This is the turning face of a robot joint drive: a robot link bolts to its front and the last gear to its rear. Ten are needed a year. Datum: the front face, z into the drive.
- Link: centring spigot 50 mm across and 2.5 mm high; M5 bolts on a 68 mm circle at 15° + 30°k, six or eight of them used, on one link (the thigh) six in two opposite groups of three neighbours; one 4 mm dowel on that circle at 0°.
- Output bearing: inner ring with 90 mm bore, its front face at z = 10, to be centred and clamped.
- Output ring gear: front face at z = 11, twelve M4 threads on an 82 mm circle at 30°k.
- A planet carrier, 68 mm across, turns from z = 8 rearward.
- A cable tube, 21 mm outside, is held in the middle.
- The housing's opening round it is 94.8 mm.
- Peak torque 176 N·m, tilting moment 320 N·m. Grease behind it must not leak.

Everything here is concentric, so I turn it from 7075-T6 and then drill the circles. The disc is 94 mm across, with a shoulder at 10 mm for the bearing and a 1 mm spigot that centres its inner ring. Twelve M4 screws pull the ring gear on from the front and so clamp the bearing between both. Their heads sink 5.5 mm, below the link's face.

A 75 mm recess clears the carrier by 0.5 mm and leaves a 7.5 mm floor, enough thread for the M5 bolts. With six evenly spaced bolts the tilting moment pulls 4 × 320 / (6 × 0.068) = 3.1 kN in the worst one. The thigh's two groups of three are worse off: about the line through their middle bolts only the four outer ones help, each 17 mm from it, with 320 / (4 × 0.017) = 4.7 kN, and at the worst slant one takes 5.0 kN. That is still below the 7 kN or so to which an M5 screw of grade 8.8 is tightened. All twelve M5 holes are tapped, so one flange suits several links; sealed set screws close those left over.

A 3 mm deep, 50 mm bore takes the link's spigot. Behind it an annular pocket saves weight and keeps a 2.2 mm floor against the grease.

The part in FreeCAD (millimetres):

```python
"""Small output flange. Its front face, the brief's datum, lies at z = -8 here; z runs into the drive."""

import math
import FreeCAD as App
import Part
from FreeCAD import Vector


class SMALL:
    module = 0.6
    bearing = 90
    ring_screws = 82
    bolts = 68
    bolt = 5
    pilot = 50


OUTPUT_RING = 120
FLANGE_FACE = -8
FLANGE_FLOOR = -0.5
RING_SCREW_Z = -2.5
ROLLER_Z = (2, 10)
PINION_Z = (3, 12)
RING_SCREWS = 12
CRANK_BOLTS, CRANK_DOWELS = 32, 3  # only for a variant with ankle = True: its bolt circle, and the number of 6 mm dowels on it
SLIP = 0.04
DOWEL_TIGHT = 0.02
METRIC = {2: (0.4, 2.4, 4.4, 3.8, 1.5), 3: (0.5, 3.4, 6.1, 5.5, 2.5), 4: (0.7, 4.5, 7.6, 7, 3), 5: (0.8, 5.5, 9.4, 8.5, 4),
          6: (1, 6.6, 10.8, 10, 5), 8: (1.25, 9, 14, 13, 6)}


def polar(r, angle):
    return r * math.cos(math.radians(angle)), r * math.sin(math.radians(angle))


def tight(d):
    """The reamed hole that holds a dowel."""
    return d - DOWEL_TIGHT


def circle_of(d, count, start=0):
    return [polar(d / 2, start + 360 * k / count) for k in range(count)]


def turned(*corners):
    """Revolves corners (diameter, z) about the z axis."""
    points = [Vector(d / 2, 0, z) for d, z in corners]
    profile = Part.Face(Part.makePolygon(points + points[:1]))
    return profile.revolve(Vector(0, 0, 0), Vector(0, 0, 1), 360)


def rounds(spots, d, a, b):
    return [Part.makeCylinder(d / 2, b - a, Vector(x, y, a)) for x, y in spots]


def holes(part, spots, d, a, b):
    return part.cut(rounds(spots, d, a, b))


def clearance(part, spots, m, mouth, end, seat):
    part = holes(part, spots, METRIC[m][1], mouth, end)
    return holes(part, spots, METRIC[m][2], mouth, seat)


def seat(part, d, mouth, end):
    """A bore with a lead-in chamfer."""
    lead = 0.5
    return part.cut(turned((0, mouth), (d + 1, mouth), (d, mouth + lead), (d, end), (0, end)))


def flange_holes(size):
    return circle_of(size.bolts, 12, 15)


size = SMALL
ankle = False

b, room, top = size.bearing, round(size.module * OUTPUT_RING) + 3, PINION_Z[0]
part = turned((0, FLANGE_FACE), (b + 4 - 2 * 0.5, FLANGE_FACE), (b + 4, FLANGE_FACE + 0.5), (b + 4, ROLLER_Z[0]),
              (b - SLIP, ROLLER_Z[0]), (b - SLIP, top - 0.3), (b - SLIP - 2 * 0.3, top),
              (room, top), (room, FLANGE_FLOOR), (0, FLANGE_FLOOR))
part = holes(part, [(0, 0)], 21, FLANGE_FACE, FLANGE_FLOOR)
if ankle:
    part = holes(part, circle_of(CRANK_BOLTS, CRANK_DOWELS), tight(6), FLANGE_FACE, FLANGE_FLOOR)
else:
    part = seat(part, size.pilot, FLANGE_FACE, FLANGE_FACE + 3)
    part = part.cut(turned((2 * 14, FLANGE_FACE + 3), (size.pilot - 2, FLANGE_FACE + 3),
                           (size.pilot - 2, FLANGE_FLOOR - 2.2), (2 * 14, FLANGE_FLOOR - 2.2)))
    part = holes(part, [(size.bolts / 2, 0)], tight(4), FLANGE_FACE, FLANGE_FLOOR)
bolts = circle_of(CRANK_BOLTS, 6, 30) if ankle else flange_holes(size)
part = holes(part, bolts, size.bolt, FLANGE_FACE, FLANGE_FLOOR)
part = clearance(part, circle_of(size.ring_screws, RING_SCREWS), size.bolt - 1, FLANGE_FACE, top, RING_SCREW_Z)

result = part.removeSplitter()
Part.show(result)
```
